Close the right end of a valve cabinet whose floor, front and roof are one bent 2 mm steel sheet, 257 mm deep and 332 mm high outside, with outside bend radii of 4 mm; at the rear, floor and roof are bent into 22 mm lips for the door, and a flat 2 mm jamb stands between the lips at this end, flush with them. The joint to sheet and jamb must be tight and permanent. A nameplate is screwed on the outside with M4 screws and nuts, 30 and 214 mm behind the front and 34 and 306 mm above the floor's underside. There is release-agent mist outside and no load beyond a knock and a share of what stands on the roof, the anchor of a cable chain whose links weigh 3.6 kg, with its hoses; one goes into each of 300 machines a year.

A flat wall laid over the sheet's end is the simplest tight joint: the weld runs round the outline, and the wall's position doesn't depend on how exactly the bends came out. I cut it from the same 2 mm DC01, so both edges melt alike, and it is powder-coated with the cabinet. The outline is 257 × 332 mm with 4 mm corners, which follow the bends outside and leave no corner standing proud. Four 4.5 mm holes take the nameplate's screws. The outer rim is broken 0.3 mm by brushing, for hands and for the coating; the inner edge, which lies in the weld, stays sharp. There are no folds, because the joint to the bent sheet and the jamb stiffens the wall on all four sides.

The part in FreeCAD (millimetres):

```python
"""Cabinet right side. It lies flat: x runs back from the cabinet's front, y up from the floor's underside, and the upper face is the outside."""

import FreeCAD as App
import Part
from FreeCAD import Vector

SIDES = (-1, 1)
SHEET, BEND_R = 2, 2  # all covers
EDGE_BREAK = 0.3  # comes off open edges: brushed on covers; milled or tumbled on plates and blocks, where it is left undrawn
CLEAR = {3: 3.4, 4: 4.5, 5: 5.5, 6: 6.6, 8: 9, 10: 11, 12: 13.5, 16: 17.5}


def corners(a, b, centre=(0, 0)):
    return [(centre[0] + i * a, centre[1] + j * b) for i in SIDES for j in SIDES]


PLATE_EDGE = 8
CABINET_D = 257
CABINET_H = 332
CABINET_PLATE, CABINET_PLATE_AT = (200, 288), (122, 170)
CABINET_PLATE_SCREWS = corners(CABINET_PLATE[0] / 2 - PLATE_EDGE, CABINET_PLATE[1] / 2 - PLATE_EDGE, CABINET_PLATE_AT)


def drill(shape, spots, d, depth):
    return shape.cut([Part.makeCylinder(d / 2, depth, Vector(x, y, SHEET - depth)) for x, y in spots])


def break_rim(shape):
    """Breaks the outline's edge on the sheet's upper face."""
    rim = [e for e in shape.Edges if e.CenterOfMass.z > SHEET - 0.01]
    return shape.makeChamfer(EDGE_BREAK, rim)


def cabinet_side():
    sheet = Part.makeBox(CABINET_D, CABINET_H, SHEET)
    upright = [e for e in sheet.Edges if abs(e.CenterOfMass.z - SHEET / 2) < 0.01]
    return sheet.makeFillet(BEND_R + SHEET, upright)


part = cabinet_side()
part = break_rim(part)
part = drill(part, CABINET_PLATE_SCREWS, CLEAR[4], SHEET)

result = part
Part.show(result)
```
